Each pallet stand shows its number to the fork-truck driver. The number is on a plastic plate, 105 mm long, 96 mm wide and 3 mm thick, stuck on from the front. Please design what holds it.

It goes on a steel ledge 370 mm above the floor, at the end where trucks come in. The free area there is 160 mm deep, from the ledge's front edge to the pallet's guide, and 140 mm wide. The driver reads the plate from 1 to 3 m away, with eyes at about 1.6 m.

There is no load apart from the plate, but boots and straps will catch it, and it should bend before it breaks off. Make 120 a year.

From 370 mm up, the driver's eyes are 1.23 m higher: about 51° above level at 1 m, and 22° at 3 m. A plate that slopes at 40° to the ledge faces 50° upward, so it is square to the view close by and 28° off at the far end. An upright plate would be worst where the driver needs it most.

One strip of 3 mm S235, laser-cut with a single fold, does this. Mild steel bends under a kick, and can be welded to the ledge and coated with it.

The sloping part is 113 mm long and 102 mm wide, so the plate is backed all over, with 3 mm to spare at each side. A 16 mm foot gives the weld a flat seat.

In all it takes 103 mm of the ledge's depth, which keeps it clear of the pallet's guide, and rises about 75 mm. Tape holds the plate, so there are no holes.

The model, in CadQuery:

```python
"""Sign bracket."""

import math
import cadquery as cq

SIGN = (105, 96, 3)
SIGN_ANGLE = 40
SIGN_T = 3
SIGN_FOOT = 16

SIGN_SLOPE = SIGN[0] + 8


def make_sign_bracket():
    """A strip of sheet, bent at an inside radius of one thickness."""
    a = math.radians(SIGN_ANGLE)
    end = (SIGN_SLOPE * math.cos(a), SIGN_SLOPE * math.sin(a))
    inner = (-SIGN_T * math.tan(a / 2), SIGN_T)
    section = [
        (-SIGN_FOOT, 0),
        (0, 0),
        end,
        (end[0] - SIGN_T * math.sin(a), end[1] + SIGN_T * math.cos(a)),
        inner,
        (-SIGN_FOOT, SIGN_T),
    ]
    return (
        cq.Workplane("XZ")
        .polyline(section)
        .close()
        .extrude(SIGN[1] / 2 + 3, both=True)
        .edges("|Y")
        .edges(cq.selectors.NearestToPointSelector((inner[0], 0, inner[1])))
        .fillet(SIGN_T)
        .edges("|Y")
        .edges(cq.selectors.NearestToPointSelector((0, 0, 0)))
        .fillet(2 * SIGN_T)
    )


result = make_sign_bracket()
```
